A hand knob has to clamp two ears face to face, and this stud does the pulling. Measure from the joint face.

Behind the face is an aluminium ear 14 mm thick, tapped M8 right through. In front is a second ear 12 mm thick with a 10 mm reamed hole, which turns on the stud when the clamp is slack. A 2 mm washer lies on it, and then comes the knob: its bore is 10 mm, 17 mm deep, and a 3 mm pin crosses it 8 mm from the washer. The knob is fixed to the stud and turns with it.

Expect 3 N m from a gloved hand, many times a day, in dust. Nothing may stick out behind the rear ear. 600 a year.

Three jobs lie on one axis: thread, pivot and knob seat. So it is one turned piece, 44 mm long, in free-cutting steel, zinc plated against rust.

The M8 thread fills 13 mm of the 14 mm ear and ends flush with its back. That long engagement matters, as the thread in the ear is aluminium and works every day.

The rest is a single 9.96 mm diameter that serves as pivot and fits the knob's bore. It begins 1.5 mm in front of the joint face. If it began at the face, its shoulder would meet the tapped ear and stop the stud before the knob had squeezed anything.

Between them a 6.3 mm neck gives the threading tool its run-out. It is the weakest section: 3 N m on M8 pulls about 1,900 N, or 60 MPa over its 31 mm²; the twist at most doubles that. The 3 mm cross hole is 22 mm from the joint face, to meet the knob's pin.

CAD program (build123d, mm):

```python
"""Bevel stud."""

import math
from dataclasses import dataclass
from build123d import *

LEFT = (-1, 0, 0)
COARSE = {2.5: 0.45, 3: 0.5, 4: 0.7, 5: 0.8, 6: 1, 8: 1.25}  # ISO 261 pitches
POINT = 0.3  # length of a 118 degree drill's point, in diameters


@dataclass(frozen=True)
class Holes:
    """Like holes: their mouths, the way they run, their size and their full depth."""
    at: list
    way: tuple
    d: float
    depth: float
    kind: str = "drilled"  # or flat, reamed, bored, tapped
    lead: float = 0  # chamfer at the mouth
    fine: float = 0  # pitch of a fine thread
    runout: float = 2  # pitches that the drill goes deeper than the tap
    lead_angle: float = 90  # of the chamfer's cone

    @property
    def lead_depth(self):
        return self.lead / math.tan(math.radians(self.lead_angle / 2))

    @property
    def pitch(self):
        return self.fine or COARSE[self.d]

    @property
    def pilot(self):
        """Diameter and depth of the drilled hole."""
        if self.kind == "tapped":
            return round(self.d - self.pitch + 0.01, 1), self.depth + self.runout * self.pitch
        if self.kind in ("reamed", "bored"):
            return round(self.d - 0.2, 1) if self.d <= 13 else round(self.d) - 0.5, self.depth + 1
        return self.d, self.depth


@dataclass(frozen=True)
class Turned:
    """A round piece along z. A step is (diameter, end), or (diameter, end, diameter at the end) for a taper."""
    start: float
    steps: list
    bore: list = ()
    edge: float = 0.4  # lead-in chamfer at ends and shoulders

    @property
    def end(self):
        return self.steps[-1][1]

    def span(self, k):
        """Where step k begins and ends."""
        return self.steps[k - 1][1] if k else self.start, self.steps[k][1]

    def corners(self, inside=False):
        """(radius, z) along the outside or the bore."""
        steps, out = (self.bore, -1) if inside else (self.steps, 1)
        if not steps:
            return [(0, self.start), (0, self.end)]
        starts = [self.start, *(step[1] for step in steps)]
        spans = [(step[0] / 2, z, step[2 if len(step) > 2 else 0] / 2, step[1]) for step, z in zip(steps, starts)]
        points = []
        for k, (r0, z0, r1, z1) in enumerate(spans):
            def broken(j, side):
                if r0 != r1 or z1 - z0 < 2.5 * self.edge:
                    return False
                return not 0 <= j < len(spans) or (out * (r0 - spans[j][side]) > 2 * self.edge and spans[j][3] - spans[j][1] > 2.5)
            points += [(r0 - out * self.edge, z0), (r0, z0 + self.edge)] if broken(k - 1, 2) else [(r0, z0)]
            points += [(r1, z1 - self.edge), (r1 - out * self.edge, z1)] if broken(k + 1, 0) else [(r1, z1)]
        return [p for p, before in zip(points, [None, *points]) if p != before]


PIN_D = 3
JOURNAL_D = 9.96
KNOB_PIN_Z = 8
KNOB_SEAT_L = 16
EAR_T = 12
HOLDER_EAR_T = 14
CLAMP_WASHER_T = 2
STUD_KNOB_Z = EAR_T + CLAMP_WASHER_T
BEVEL_STUD = Turned(-HOLDER_EAR_T, [(8, -1), (6.3, 1.5), (JOURNAL_D, STUD_KNOB_Z + KNOB_SEAT_L)])
STUD_PIN_HOLE = Holes([(5, 0, STUD_KNOB_Z + KNOB_PIN_Z)], LEFT, PIN_D, 10)


def aim(at, z, x=None):
    """The place whose z axis, and x axis if given, point those ways."""
    return Plane(origin=at, x_dir=x, z_dir=z).location


def outline(points, plane=Plane.XY):
    with BuildSketch(plane) as sketch:
        with BuildLine():
            Polyline(*points, close=True)
        make_face()
    return sketch.sketch


def turn(profile, mode=Mode.ADD):
    revolve(outline(profile.corners() + profile.corners(inside=True)[::-1], Plane.XZ), Axis.Z, mode=mode)


def drill(*groups):
    """Cuts these holes in the part that is being built. Threads are plain, at the major diameter."""
    for holes in groups:
        r, (pilot_d, pilot_depth) = holes.d / 2, holes.pilot
        point = 0 if holes.kind in ("flat", "bored") else POINT * pilot_d
        corners = [(0, 0), (r + holes.lead, 0), (r, holes.lead_depth), (r, holes.depth), (pilot_d / 2, holes.depth), (pilot_d / 2, pilot_depth), (0, pilot_depth + point)]
        cutter = revolve(outline(list(dict.fromkeys(corners)), Plane.XZ), Axis.Z, mode=Mode.PRIVATE)
        with Locations(*[aim(at, holes.way) for at in holes.at]):
            add(cutter, mode=Mode.SUBTRACT)


with BuildPart() as stud:
    turn(BEVEL_STUD)
    drill(STUD_PIN_HOLE)

result = stud.part
```
